- Pivot for the links that carry a mower's floating cutting unit.
- Datum: middle of the pin.
- It passes two plastic cheeks, centred 28.8 mm either side, with holes of 5.94 mm. Their outer faces are at most 30.7 mm from the middle.
- Between them lie two link eyes with 6.2 mm bores, from 15.6 to 26.6 mm out on each side; they turn on the pin through 11.5°.
- On some pins a spring hook pulls at the middle with about 21 N.
- Worst load: 360 N from one eye.
- It must not work its way out, and must come out for repair.
- Wet grass, outdoors.
- 40,000 a year.

Bending between eye and cheek settles the diameter. The eye's centre is 28.8 - 21.1 = 7.7 mm from the cheek's, so the moment is 360 × 7.7 = 2,770 N mm. On 6 mm that gives 131 MPa, which cold-headed low-carbon steel carries; 5 mm would see 226 MPa. The 6 mm shank also presses into the 5.94 mm holes, so the pin stays still and only the links turn.

At 40,000 a year, heading from wire wastes almost nothing. The head is 10 mm across and 2 mm high. The space from head to groove is 61.8 mm, just over the cheeks' 61.4 mm.

A 5 mm groove at the far end takes a standard clip, which secures the pin if the plastic's grip relaxes and comes off for repair. The groove is rolled, not cut. Zinc plating protects against wet grass.

The model, in CadQuery:

```python
"""Link pin. The origin is under its head and the shank runs down from there; the brief's datum, midway between the cheeks, is at z = -30.9."""

import cadquery as cq

LINK_PIN_D = 6
LINK_PIN_HEAD = (5, 2)
LINK_PIN_TAIL = 3
CHEEK_Y = 28.8
LINK_CLIP = (5, 11, 0.7)

LINK_PIN_GRIP = 2 * CHEEK_Y + 4.2

r, groove, end = LINK_PIN_D / 2, -LINK_PIN_GRIP - LINK_CLIP[2] - 0.05, -LINK_PIN_GRIP - LINK_PIN_TAIL
head, high = LINK_PIN_HEAD

# a profile of (r, z), turned about the piece's z axis
result = (
    cq.Workplane("XZ")
    .polyline([
        (0, high), (head - 0.5, high), (head, high - 0.5), (head, 0),
        (r, 0), (r, -LINK_PIN_GRIP),
        (LINK_CLIP[0] / 2, -LINK_PIN_GRIP), (LINK_CLIP[0] / 2, groove),
        (r, groove), (r, end + 0.5), (r - 0.5, end), (0, end),
    ])
    .close()
    .revolve(360, (0, 0, 0), (0, 1, 0))
)
```
